This piece carries the elbow motor of a robot arm and sets the tension of its belt.

The datum is the motor's nominal axis on the floor of a pocket, with x pointing away from the elbow.
- Motor: 60 mm square, pilot 50 mm, four M5 screws on a 70 mm circle at 45°, put in from the motor's side through its 7 mm flange. It hangs through a window 68 mm along x and 64 mm across.
- The floor has M4 threads at x = −25 and −2, y = ±38.
- The pocket's end is round, with a radius of 45 mm about the datum. Toward the elbow it widens.
- The pulley starts 14 mm above the floor.
- The belt pulls toward the elbow with up to 200 N. The motor must shift 2 mm each way along x.

Make 400 a year. The arm is closed and dry inside.

A flat plate across the window is enough. I take 5 mm mild steel, so that the motor's M5 screws find a full diameter of thread in it, and no loose nuts are needed. With the 4 mm heads of the M4 screws on top it stands 9 mm high, 5 below the pulley.

Four slots, 4.5 mm wide with 4 mm of travel, lie along the belt's pull over the threads in the floor. The motor's pilot sits in a hole of 50.3 mm and moves with the plate.

The outline is 87 mm across, to reach past the slots. It runs from x = −34 to 31, and the corners away from the elbow are cut back, as the pocket is round there. Shifted 2 mm outward, the plate still stays inside the 45 mm radius.

The outline, slots and pilot hole are laser cut. The M5 threads are drilled and tapped in a jig, and the plate is zinc plated.

The model, in CadQuery:

```python
"""J3 motor plate."""

import math
import cadquery as cq

CLEARANCE = {3: 3.4, 4: 4.5, 5: 5.5, 6: 6.6, 8: 9}


class Motor:
    """A flanged AC servo motor with brake and absolute encoder"""

    def __init__(self, pilot, circle, screw):
        self.pilot = pilot
        self.circle = circle
        self.screw = screw

    @property
    def holes(self):
        return circle(self.circle, 4, 45)


MOTOR_400 = Motor(pilot=50, circle=70, screw=5)
J3_PLATE_T = 5
SLOT_TRAVEL = 4


def circle(d, count, start=0.0):
    """Points on a bolt circle."""
    return [(d / 2 * math.cos(a), d / 2 * math.sin(a)) for a in (math.radians(start + 360 * k / count) for k in range(count))]


def paired(points):
    """Each point, and its mirror image across the middle."""
    return [(side * u, v) for u, v in points for side in ((1, -1) if u else (1,))]


J3_PLATE_SLOTS = paired([(38, -25), (38, -2)])


def slot_spots(slots):
    """Slots (across, along) in a motor's frame, whose x runs along the belt."""
    return [(v, u) for u, v in slots]


def motor_plate(motor, outline, thickness, slots, size):
    """Carries a motor on its pilot; the slots tension the belt."""
    plate = cq.Workplane("XY").polyline([(u, v) for u, v, r in outline]).close().extrude(thickness)
    for u, v, r in outline:
        plate = plate.edges(cq.selectors.NearestToPointSelector((u, v, thickness / 2))).fillet(r)
    return (
        plate.faces(">Z").workplane(origin=(0, 0, 0))
        .hole(motor.pilot + 2 * 0.15)
        .pushPoints(slot_spots(slots))
        .slot2D(SLOT_TRAVEL + CLEARANCE[size], CLEARANCE[size])
        .cutThruAll()
        .pushPoints(motor.holes)
        .hole(motor.screw)
    )


outline = [(-34, -43.5, 4), (4, -43.5, 10), (31, -28.5, 6), (31, 28.5, 6), (4, 43.5, 10), (-34, 43.5, 4)]

result = motor_plate(MOTOR_400, outline, J3_PLATE_T, J3_PLATE_SLOTS, 4)
```
